- Carries the turning bell of a drone's outrunner motor in its bearings. The magnets drive the bell and the propeller is screwed to it, so no torque passes through this part. Datum: the motor's mounting face; z runs up.
- Two bearings, 12 mm bore and 6 mm wide, from z = −2 to 4 and from 17 to 23. A spacer, 13 mm long with a 12.2 mm bore, stands between their inner rings and takes the screw's clamping force.
- Bell: 13 mm bore from z = 23 to 31, with its hub resting on the upper bearing's inner ring. This part is pressed into it from above, for good, and the two then go down into the bearings together.
- Blade holder: lies on the bell from z = 31 to 37 and is centred by this part in a 16.1 mm bore.
- Below: an M5 × 10 screw with a 1.2 mm washer, which must clamp the lower bearing's inner ring.
- Load: 135 N upward, at up to 4,400 rpm.
- Rain and spray.
- 1,600 a year.

The propeller lifts the bell, so something must hold it down. I put a head on the shaft, 16 mm across and 2 mm high, on top of the bell. The 135 N goes from bell to head, down the shaft and through the screw and washer into the lower bearing. The press fit only has to keep the bell true. The same head centres the blade holder, with 0.1 mm of play.

Below the head, a 13.04 mm seat is pressed into the 13 mm bore, and the 12 mm journal runs through both bearings. I turn seat and journal in one chucking, because any runout between them shakes the whole rotor. The material is 303 stainless, which machines freely and needs no coating on its fits.

The shaft ends at z = −1.8, 0.2 mm inside the bearing's face, so the washer bears on the ring and not on the shaft. The M5 thread is 12 mm deep and takes 8.6 mm of screw.

CAD program (FreeCAD, mm):

```python
"""Rotor shaft."""

import FreeCAD as App
import Part
from FreeCAD import Vector

EDGE = 0.5  # lead-in chamfer
BELL_TOP = 31
BEARING_BORE = 12
PILOT_H = 2
BASE_TOP = 23
SHAFT_SEAT, SHAFT_HEAD_D, SHAFT_HEAD_H, SHAFT_PRESS = 13, 16, 2, 0.04
SHAFT_END = -PILOT_H + 0.2


def half_section(outside):
    """The section of a solid turned piece from its (diameter, z) outside, listed from the bottom up."""
    points = [Vector(d / 2, 0, z) for d, z in [*outside, (0, outside[-1][1]), (0, outside[0][1])]]
    return Part.Face(Part.makePolygon(points + points[:1]))


SHAFT_OUT = [(BEARING_BORE - 1, SHAFT_END), (BEARING_BORE, SHAFT_END + EDGE), (BEARING_BORE, BASE_TOP), (SHAFT_SEAT + SHAFT_PRESS, BASE_TOP + EDGE), (SHAFT_SEAT + SHAFT_PRESS, BELL_TOP),
             (SHAFT_HEAD_D, BELL_TOP), (SHAFT_HEAD_D, BELL_TOP + SHAFT_HEAD_H - EDGE), (SHAFT_HEAD_D - 1, BELL_TOP + SHAFT_HEAD_H)]
SHAFT_TAP = 12

shaft = half_section(SHAFT_OUT).revolve(Vector(0, 0, 0), Vector(0, 0, 1), 360)
shaft = shaft.cut(Part.makeCylinder(5 / 2, SHAFT_TAP, Vector(0, 0, SHAFT_END)))

result = shaft
Part.show(result)
```
